Design the top panel of a robot's welded hull, with the opening through which everything inside is served. The side walls are 288 mm apart over their outer faces, and the panel rests on their top edges. The end walls are 799.6 mm apart inside. All are 5052 aluminium.

From the panel's centre:
- Electrics plates of 222 × 186 mm go in flat, 222 mm across the hull, within 240 mm fore and aft. They are then slid toward the ends.
- Their screws are reached from straight above, at 102 mm to each side and 177 mm fore and aft, and at 55 and 347 mm.
- A lid covers the opening. Its foam seal is a rectangular frame, 228 × 721 mm inside and 247 × 740 mm outside.

With one wheel on a stone, the loaded hull is twisted by 341 N m. Rain falls on it. Twelve a year.

An opening this large takes most of the panel away, and what remains must still carry the twist. So the opening is only as wide as its use demands at each place.

For about 220 mm each way from the centre it is 227 mm wide, which passes a 222 mm plate with 2.5 mm a side. Beyond that only the screws at 55 mm need reaching, so it narrows by 30 mm a side, to 167 mm at 360 mm before the corners are rounded. The side strips grow from 30.5 to 60.5 mm where they meet the end strips. The corners there have a 35 mm radius and the start of the taper one of 150 mm, so that the stress flows round. I estimate a peak of about 63 MPa at the edge, still to be tested.

The seal stays rectangular and lies on metal all round. The panel is 3.2 mm 5052, laser cut flat: the curved outline needs no tool, and the sheet welds to the walls.

The model, in FreeCAD:

```python
"""Deck."""

import math

import FreeCAD as App
import Part
from FreeCAD import Vector

SHEET = 3.2
HULL_HALF, HULL_END = 144, 403
INSIDE_END = HULL_END - SHEET
HATCH_HALF = 113.5
HATCH_END = 360
HATCH_STRAIGHT, HATCH_TAPER, HATCH_BLEND, HATCH_R = 240, 30, 150, 35  # under the lid the hatch narrows to both ends, where the deck bears the hull's twist
SIDES = (-1, 1)


def outline(*points):
    """A closed outline; the third number rounds that corner."""
    corners = [Vector(x, y, 0) for x, y, radius in points]
    arcs = []
    for i, corner in enumerate(corners):
        radius = points[i][2]
        back = (corners[i - 1] - corner).normalize()
        ahead = (corners[(i + 1) % len(corners)] - corner).normalize()
        inward = (back + ahead).normalize()
        half_angle = back.getAngle(ahead) / 2
        setback = radius / math.tan(half_angle)
        start = corner + back * setback
        middle = corner + inward * (radius / math.sin(half_angle) - radius)
        end = corner + ahead * setback
        arcs.append((start, middle, end))

    edges = []
    for i, (start, middle, end) in enumerate(arcs):
        edges.append(Part.Arc(start, middle, end).toShape())
        edges.append(Part.LineSegment(end, arcs[(i + 1) % len(arcs)][0]).toShape())
    return Part.Face(Part.Wire(edges))


def both_sides(half):
    return [*half, *[(-p[0], *p[1:]) for p in half[::-1]]]


narrow = HATCH_HALF - HATCH_TAPER
hatch = [(narrow, -HATCH_END, HATCH_R), *[(HATCH_HALF, end * HATCH_STRAIGHT, HATCH_BLEND) for end in SIDES], (narrow, HATCH_END, HATCH_R)]
deck = Part.makeBox(2 * HULL_HALF, 2 * INSIDE_END, SHEET, Vector(-HULL_HALF, -INSIDE_END, 0))
deck = deck.cut(outline(*both_sides(hatch)).extrude(Vector(0, 0, SHEET)))

result = deck
Part.show(result)
```
